We need the front upright of a swivel stage's frame, 150 a year. It stands between a base and a deck 126 mm apart, holds them square, and shares a 50 N·m tilting load with two other uprights.

Measure x from the swivel axis and z from the upright's lower edge. M4 screws enter both edges at x −102.5, −57.5, −12.5 and 32.5, up to 9 mm deep. Ø4 × 10 dowels locate both edges at x −80 and 10, and stay in this part. Screws and dowels lie 6 mm behind the outer face.

The machine's skirt fixes to the outer face with M4 screws at (−111, 105.5) and (41, 45). The deck's corner curve begins at x −115 and a corner block at x 45. There is 46 mm of depth before the gear housing. Keep it under 0.4 kg; the lift carries it.

A solid plate of 160 × 126 × 12 mm in aluminium would weigh about 0.65 kg. Milling a 140 × 92 pocket 9 mm deep from the inside removes 0.31 kg and leaves a 3 mm web that still braces the frame against racking.

The metal stays where the fasteners are. The rim is 17 mm high at top and bottom, because the M4 holes run 13.1 mm deep with their drill run-out. The edge is 12 thick, which leaves 4 mm beside each thread. Dowels press 6 mm into the same edges. The side rims, 10 mm wide, take the two skirt threads through their full thickness.

6061-T6 mills cleanly, and black anodising protects it. The pocket's 8 mm corners suit an ordinary cutter; the edge holes are drilled in a jig. The web also has two slots, 43 × 17 and 24 × 8, and nine small holes pierce the plate. Slots and holes are bevelled 0.4 outside.

The part in build123d (millimetres):

```python
"""Front plate. Lies flat, with its outer face up."""

from build123d import *

PITCH = {2.5: 0.45, 3: 0.5, 4: 0.7, 5: 0.8, 6: 1}
CORE = {2.5: 2.05, 3: 2.5, 4: 3.3, 5: 4.2, 6: 5}
DOWEL_D = 4
DOWEL_IN = 6
DOWN = (Align.CENTER, Align.CENTER, Align.MAX)
PLATE_T = 7
DECK = 140
CEILING = DECK - PLATE_T
WALL_H = CEILING - PLATE_T
LEFT = -143
CORNER_R = 28
EDGE_TAP = 11  # depth of the M4 threads in the plates' edges
FRONT_X0, FRONT_X1, FRONT_T, FRONT_WEB = LEFT + CORNER_R, 45, 12, 3
FRONT_MID = (FRONT_X0 + FRONT_X1) / 2
FRONT_SCREWS = [FRONT_MID + 45 * k for k in (-1.5, -0.5, 0.5, 1.5)]
FRONT_DOWELS = [FRONT_MID - 45, FRONT_MID + 45]
FRONT_POCKET = (140, 92, 8)  # wide, high, corner
FRONT_SLOTS = [((-12, 86), 43, 17), ((-49, 24.5), 24, 8)]  # centre over the plate's lower edge, length, width
FRONT_HOLES = {4: [(-49, 117), (-32, 57.5), (-49, 49.5), (-57, 43), (-102, 43)], 3.4: [(-27.5, 117), (-27.5, 104.5), (-20, 43.5), (-4, 43.5)]}
FRONT_BEVEL = 0.4  # round the slots and holes
SKIRT_X = (FRONT_X0 + 4, FRONT_X1 - 4)  # screws of the host's skirt cover
FRONT_TAPS = [(SKIRT_X[0], 105.5), (SKIRT_X[1], 45)]


def outline(points, plane=Plane.XY):
    """A face through corners (x, y) or (x, y, radius)."""
    area = sum(a[0] * b[1] - a[1] * b[0] for a, b in zip(points, [*points[1:], points[0]]))
    with BuildSketch() as s:
        Polygon(*(p[:2] for p in (points if area > 0 else points[::-1])), align=None)
        for x, y, *radius in points:
            if radius:
                fillet(s.vertices().sort_by_distance((x, y, 0))[0], radius[0])
    return plane * s.sketch


def window(centre, wide, high, corner):
    return outline([(centre[0] + u * wide / 2, centre[1] + v * high / 2, corner) for u, v in ((-1, -1), (1, -1), (1, 1), (-1, 1))])


def face_at(z, points, way=1):
    """Places on a level face that looks up (1) or down (-1)."""
    return Locations(*(Location((x, y, z), (0 if way > 0 else 180, 0, 0)) for x, y in points))


def bored(d, depth):
    Cylinder(d / 2, depth, align=DOWN, mode=Mode.SUBTRACT)


def blind_tapped(m, depth):
    bored(m, depth)
    bored(CORE[m], depth + 3 * PITCH[m])


def dowel_hole(depth, d=DOWEL_D):
    bored(d, depth)
    bored(d - 0.2, depth + 0.6)


def edge_holes(screws, lower, upper, thickness):
    """Threads in both edges of an upright, and the dowel holes of its lower and upper edge."""
    for y, tip, dowels in ((0, 90, lower), (WALL_H, -90, upper)):
        with Locations(*(Location((x, y, thickness / 2), (tip, 0, 0)) for x in screws)):
            blind_tapped(4, EDGE_TAP)
        for x in dowels:
            with Locations(Location((x, y, thickness / 2), (tip, 0, 0))):
                dowel_hole(DOWEL_IN)
                with Locations((0, 0, -DOWEL_IN - 0.6)):
                    Cone(0, DOWEL_D / 2 - 0.1, 0.3 * DOWEL_D, align=DOWN, mode=Mode.SUBTRACT)


FRONT_OUTLINE = [(FRONT_X0, 0), (FRONT_X1, 0), (FRONT_X1, WALL_H), (FRONT_X0, WALL_H)]


def front_pocket():
    return window((FRONT_MID, WALL_H / 2), *FRONT_POCKET)


with BuildPart() as p:
    extrude(outline(FRONT_OUTLINE), FRONT_T)
    extrude(front_pocket(), FRONT_T - FRONT_WEB, mode=Mode.SUBTRACT)
    with BuildSketch():
        for centre, length, width in FRONT_SLOTS:
            with Locations(centre):
                SlotOverall(length, width)
    extrude(amount=FRONT_T, mode=Mode.SUBTRACT)
    for d, points in FRONT_HOLES.items():
        with face_at(FRONT_T, points):
            bored(d, FRONT_T)
    chamfer(p.faces().sort_by(Axis.Z)[-1].inner_wires().edges(), FRONT_BEVEL)
    with face_at(FRONT_T, FRONT_TAPS):
        bored(4, FRONT_T)
    edge_holes(FRONT_SCREWS, FRONT_DOWELS, FRONT_DOWELS, FRONT_T)

result = p.part
```
